A two-wheeled classroom robot drags a third support behind it on smooth indoor floors. Design that support. Datum: the point where it touches the floor, on the robot's centre line.

- It fixes permanently into a socket in the robot's base. The socket's mouth is a vertical face 33 mm ahead of the datum. The opening is 10.9 wide, 5.4 high and 16.5 deep, its centre 12.5 above the floor.
- It slides in every direction as the robot turns on the spot.
- Load: up to 7 N upward at the contact, the robot's whole weight.
- It is also the rear bumper. A switch and leads above it reach 5 mm behind the datum and must not touch a wall first.
- Quantity: 100 a year.

The support has to slide sideways as well as forward, so it ends in a ball-shaped skid of 6 mm radius under a flat bar. PLA printed in 0.1 mm layers, upside down with the skid on top, gives a finely stepped contact and needs no support.

The bar is 16 wide and 5 thick, with its underside 10 above the floor. Its round end reaches 8 mm behind the contact, past the switch and leads.

The tang is 10.5 x 5 and 16 long, which leaves 0.2 mm a side for glue. Its front corners are chamfered 1 mm to find the socket, and the wider bar stops against the base and sets the length. The tang is the weakest section: 7 N x 33 mm over 43.8 mm³ gives 5.3 MPa, low for PLA loaded along its layers.

The part in FreeCAD (millimetres):

```python
"""Castor bar. Origin: on the floor, where the skid touches it."""

import FreeCAD as App
import Part
from FreeCAD import Vector

BASE_BACK = 35
CASTOR_Y, CASTOR_W, CASTOR_Z, CASTOR_T, SKID_D = 68, 16, 10, 5, 12  # the bar ends behind leads and switch, and is the rear bumper
TANG_W, TANG_L = 10.5, 16
TANG_CHAMFER = 1

shoulder = BASE_BACK - CASTOR_Y
tang_end = shoulder - TANG_L

sides = Part.makePolygon([
    Vector(-CASTOR_W / 2, 0, CASTOR_Z),
    Vector(-CASTOR_W / 2, shoulder, CASTOR_Z),
    Vector(-TANG_W / 2, shoulder, CASTOR_Z),
    Vector(-TANG_W / 2, tang_end + TANG_CHAMFER, CASTOR_Z),
    Vector(-TANG_W / 2 + TANG_CHAMFER, tang_end, CASTOR_Z),
    Vector(TANG_W / 2 - TANG_CHAMFER, tang_end, CASTOR_Z),
    Vector(TANG_W / 2, tang_end + TANG_CHAMFER, CASTOR_Z),
    Vector(TANG_W / 2, shoulder, CASTOR_Z),
    Vector(CASTOR_W / 2, shoulder, CASTOR_Z),
    Vector(CASTOR_W / 2, 0, CASTOR_Z),
])
round_end = Part.Arc(
    Vector(CASTOR_W / 2, 0, CASTOR_Z),
    Vector(0, CASTOR_W / 2, CASTOR_Z),
    Vector(-CASTOR_W / 2, 0, CASTOR_Z),
).toShape()
plan = Part.Face(Part.Wire(sides.Edges + [round_end]))
bar = plan.extrude(Vector(0, 0, CASTOR_T))

skid_centre = Vector(0, 0, SKID_D / 2)
skid_ball = Part.makeSphere(SKID_D / 2, skid_centre, Vector(0, 0, 1), -90, 0, 360)
skid_post = Part.makeCylinder(SKID_D / 2, CASTOR_Z - SKID_D / 2, skid_centre)

result = bar.multiFuse([skid_post, skid_ball]).removeSplitter()
Part.show(result)
```
